A safety laser scanner looks ahead from the nose of a driverless vehicle. It needs a holder in which it can be levelled, since its beam must run parallel to the floor.

Datum: the front face of the upright bracket behind the scanner, at the height of the scanner's side threads.

- Scanner: 102 mm wide, 1.2 kg, one M5 thread in each side, 50 mm ahead of the datum. Its rear face is 13 mm ahead.
- Its window begins 28 mm above the threads, and nothing may stand in front of it.
- Bracket: two M5 bolts in 5.5 mm holes, 60 mm apart, at the threads' height.
- The bracket's own side walls stand 58 mm to one side of the scanner's middle and 78 mm to the other, and end 39 mm ahead of the datum.
- Braking at 2 m/s², and floor joints.
- 100 a year.

The load is a few tens of newtons, so position matters here and strength doesn't. A U of 3 mm S235 does the job, laser cut, bent twice and painted black.

The arms' inner faces are 102 mm apart, the scanner's own width, so its side screws clamp it without spreading the sheet. Over the arms the yoke measures 108 mm, or 54 mm from the middle, and fits beside the nearer wall at 58 mm. The back is 3 mm thick and leaves room for low screw heads within the 13 mm behind the scanner.

One screw on each side, 50 mm ahead of the bracket, forms an axis. The scanner is tilted about it until the beam is level fore and aft, and is then clamped. Across the vehicle the beam is levelled by turning the yoke on its two bolts, with the scanner taken off to reach them. The 5.5 mm holes in yoke and bracket let one end rise and the other fall by 0.5 mm, which over 60 mm is about 1° either way. A second hole lies 12 mm above each side screw.

The yoke is 40 mm high, so its top edge stays 8 mm below the window. The arms' front corners are rounded by 14 mm.

The part in build123d (millimetres):

```python
"""Scanner yoke."""

import math
from build123d import *

SIDES = (-1, 1)
CUT = Mode.SUBTRACT
CLEAR = {3: 3.4, 4: 4.5, 5: 5.5, 6: 6.6, 8: 9}
SHEET = 3
DECK_FRONT = 227
SCANNER_W = 102
SCANNER_TRUNNION, YOKE_HOLES = (286, 128), (-30, 30)
HOLDER_Y = DECK_FRONT + 6


def outline(points):
    """A face through corners (u, v); a third number rounds that corner."""
    corners, edges = [], []
    for before, here, after in zip([points[-1], *points], points, [*points[1:], points[0]]):
        p = Vector(here[:2])
        if len(here) < 3:
            corners.append([p])
            continue
        a, b = (Vector(before[:2]) - p).normalized(), (Vector(after[:2]) - p).normalized()
        half = math.radians(a.get_angle(b)) / 2
        reach = here[2] / math.tan(half)
        corners.append([p + a * reach, p + (a + b).normalized() * (here[2] / math.sin(half) - here[2]), p + b * reach])
    for corner, after in zip(corners, [*corners[1:], corners[0]]):
        if len(corner) == 3:
            edges.append(Edge.make_three_point_arc(*corner))
        if (corner[-1] - after[0]).length > 1e-6:
            edges.append(Edge.make_line(corner[-1], after[0]))
    return Face(Wire(edges))


def shape(points, mode=Mode.ADD):
    add(outline(points), mode=mode)


def holes(points, d):
    with Locations(*points):
        Circle(d / 2, mode=CUT)


def fold(plane, a, b, out, t, angle, radius=None):
    """Bends the sheet that lies on the plane along its edge a-b; the inner radius is t unless given. Gives the flange's plane."""
    a, b, n, r = plane.from_local_coords(a), plane.from_local_coords(b), plane.z_dir, radius or t
    along = (plane.x_dir * out[0] + plane.y_dir * out[1]).cross(n)
    axis = Axis(a + n * (t + r if angle > 0 else -r), along * math.copysign(1, angle))
    revolve(Face(Wire.make_polygon([a, b, b + n * t, a + n * t])), axis, abs(angle))
    origin = axis.position + ((a + b) / 2 - axis.position).rotate(Axis((0, 0, 0), axis.direction), abs(angle))
    return Plane(origin, along, n.rotate(Axis((0, 0, 0), axis.direction), abs(angle)))


back, edge, reach = Plane.XZ.offset(-SHEET), SCANNER_W / 2 - SHEET, SCANNER_TRUNNION[0] - HOLDER_Y - SHEET
with BuildPart() as p:
    with BuildSketch(back):
        Rectangle(2 * edge, 40)
        holes([(u, 0) for u in YOKE_HOLES], CLEAR[5])
    extrude(amount=SHEET)
    for s in SIDES:
        fold(back, (s * edge, -20), (s * edge, 20), (s, 0), SHEET, -90)
        with BuildSketch(Plane.YZ.offset(s * SCANNER_W / 2)):
            shape([(2 * SHEET, -20), (reach + 14, -20, 14), (reach + 14, 20, 14), (2 * SHEET, 20)])
            holes([(reach, 0), (reach, 12)], CLEAR[5])
        extrude(amount=s * SHEET)

result = p.part
```
